- This strap closes a rigid cuff round the patient's right thigh. When the machine lifts the leg, the thigh pulls back on it with about 170 N.
- Heights count down from the hinge at the top of the leg.
- The cuff is a 6 mm metal plate on the thigh's outer side, with an arm round the front. Near its rear edge are two 5.5 mm holes, at heights −113 and −137, for sleeve nuts.
- On the arm's front is a strip of hook tape, 44 mm high and about 100 mm long. Its middle falls from −131 to −150 toward the inner side.
- A medium thigh with its cuff measures about 160 mm across and 190 mm front to back.
- A therapist must open it fully with one hand and close it on thighs of different girth.
- Skin contact through clothing; disinfectant; 100 a year.

One end stays fixed and the other hooks on wherever it is drawn to, so no buckle is needed. The strap is 4 mm fabric lined with loop, laser-cut and shaped over a form.

It is about 495 mm long. That takes it from the cuff's rear edge round the back of a medium thigh and some 84 mm over the hook tape. Half of 170 N on 84 × 44 mm gives 0.023 N/mm², a light shear for hook and loop.

A width of 60 mm spreads the pull on the thigh. A straight strip would reach the tape at the wrong height and slope. I therefore cut it on a curve: its middle dips from −125 at the root to −166 on the inner side, then rises to −134 at the tip.

Two 5.5 mm holes, 20 mm from the root's end, take the sleeve nuts. The free end's corners are rounded at 12 mm so that they don't lift.

The part in CadQuery (millimetres):

```python
"""Thigh strap right."""

import math
import cadquery as cq

WEB_T = 1.5
FLAP_T = 4
STRAP_EYES = (-12, 12)
THIGH_PATH = [(-21, 0), (-21, -36, 40), (-68, -98, 57), (-155, -96, 50), (-182, -15, 70), (-170, 66, 50), (-90, 92, 55), (-21, 46, 40)]
THIGH_STRAP = 30
THIGH_TIP = 12
THIGH_ANCHOR, THIGH_ROOT = (14, -125), 20  # where the thigh strap is screwed on, and how far its root reaches past the screws
CLEAR = {3: 3.4, 4: 4.5, 5: 5.5, 6: 6.6, 8: 9}
Z = cq.Vector(0, 0, 1)


def corner(before, point, after):
    """Start, middle and end of the arc that rounds a corner, and the angle it turns through."""
    a, p, b = (cq.Vector(*q[:2]) for q in (before, point, after))
    r, u, v = point[2] if len(point) > 2 else 0, (p - a).normalized(), (b - p).normalized()
    turn = math.atan2(u.cross(v).z, u.dot(v))
    back = r * math.tan(abs(turn) / 2)
    middle = p + (v - u).normalized() * (r / math.cos(turn / 2) - r) if back > 1e-6 else None
    return p - u * back, middle, p + v * back, turn


def outline(points, height=0):
    """A closed wire through corners (x, y) or (x, y, radius), on a workplane at some height."""
    arcs = [corner(points[k - 1], p, points[(k + 1) % len(points)])[:3] for k, p in enumerate(points)]
    last = arcs[-1][2]
    sketch = cq.Workplane("XY", origin=(0, 0, height)).moveTo(last.x, last.y)
    for start, middle, end in arcs:
        sketch = sketch.lineTo(start.x, start.y)
        if middle is not None:
            sketch = sketch.threePointArc((middle.x, middle.y), (end.x, end.y))
    return sketch.close()


def stretches(path):
    """The flats and bends along a path with rounded corners: start, heading, distance so far, length, turn, radius."""
    out, at, run = [], cq.Vector(*path[0][:2]), 0
    for k in range(1, len(path)):
        start, _, end, turn = corner(*path[k - 1:k + 2]) if k < len(path) - 1 else (cq.Vector(*path[k][:2]), None, None, 0)
        heading = (start - at).normalized()
        out.append((at, heading, run, (start - at).Length, 0, 0))
        run += (start - at).Length
        if turn:
            out.append((start, heading, run, abs(turn) * path[k][2], math.degrees(turn), path[k][2]))
            run += abs(turn) * path[k][2]
        at = end
    return out


def length_of(path):
    return sum(s[3] for s in stretches(path))


def beside(path, gap):
    """The path that runs gap to the left of another."""
    out = []
    for k, p in enumerate(path):
        u, v = ((cq.Vector(*path[j + 1][:2]) - cq.Vector(*path[j][:2])).normalized() for j in (max(k - 1, 0), min(k, len(path) - 2)))
        q = cq.Vector(*p[:2]) + Z.cross(u + v) * (gap / (1 + u.dot(v)))
        out.append((q.x, q.y, *(r - math.copysign(1, u.cross(v).z) * gap for r in p[2:])))
    return out


def trimmed(path, start, end):
    """A path with so much cut off its first and last flats."""
    a, b = (
        cq.Vector(*p[:2]) + (cq.Vector(*q[:2]) - cq.Vector(*p[:2])).normalized() * cut
        for p, q, cut in ((*path[:2], start), (path[-1], path[-2], end))
    )
    return [(a.x, a.y), *path[1:-1], (b.x, b.y)]


def folded(path, thickness, blank):
    """A flat blank (x along the path, y upward, its mid-thickness at z = 0) bent along a path."""
    sheet = cq.Workplane("XY")
    for start, heading, run, length, turn, radius in stretches(path):
        plane = cq.Plane(origin=start, xDir=heading, normal=heading.cross(Z))
        if not turn:
            window = cq.Workplane("XY").box(length, 4000, 2 * thickness, centered=(False, True, True))
            flat = blank.translate((-run, 0, 0)).intersect(window)
            sheet = sheet.union(flat.val().moved(plane.location))
            continue
        centre, count = start + Z.cross(heading) * math.copysign(radius, turn), 4 + int(abs(turn) / 12)
        cuts = []
        for k in range(count + 1):
            s = run + length * k / count
            line = cq.Edge.makeLine(cq.Vector(s, -2000, 0), cq.Vector(s, 2000, 0))
            span = sorted(v.Y for v in blank.val().intersect(line).Vertices())
            corners = [(span[i], side * thickness / 2) for i, side in ((0, -1), (0, 1), (-1, 1), (-1, -1))]
            cut = cq.Wire.makePolygon([plane.toWorldCoords((0, y, z)) for y, z in corners], close=True)
            cuts.append(cut.rotate(centre, centre + Z, turn * k / count))
        sheet = sheet.union(cq.Workplane(obj=cq.Solid.makeLoft(cuts)))
    return sheet


def band(line, half):
    """The corners of a blank of even height about a line of (distance, height)."""
    return [(s, z - half, *r) for s, z, *r in line] + [(s, z + half, *r) for s, z, *r in line[::-1]]


def thigh_strap_way():
    """The strap's path from its free end to its root, and its middle line: it is cut on a curve, so that it dips toward the inside."""
    (y, z), lap = THIGH_ANCHOR, beside(trimmed(THIGH_PATH[1:5], 31, 0), WEB_T)
    path = [*lap[:3], *THIGH_PATH[4:], (THIGH_PATH[0][0], y - THIGH_ROOT)]
    end = length_of(path)
    return path, [(0, -134, THIGH_TIP), (160, -166, 300), (255, -166, 300), (end - 47, z, 100), (end, z)]


def thigh_strap_sheet():
    """From the bracket's rear edge round the thigh and over the bracket's arm. It is lined with loop fabric, so it hooks on wherever it is drawn to."""
    path, middle = thigh_strap_way()
    blank = (
        outline(band(middle, THIGH_STRAP), -FLAP_T / 2)
        .pushPoints([(length_of(path) - THIGH_ROOT, THIGH_ANCHOR[1] + z) for z in STRAP_EYES])
        .circle(CLEAR[5] / 2)
        .extrude(FLAP_T)
    )
    return path, FLAP_T, blank


def make_thigh_strap_left():
    return folded(*thigh_strap_sheet())


result = make_thigh_strap_left().mirror("YZ")
```
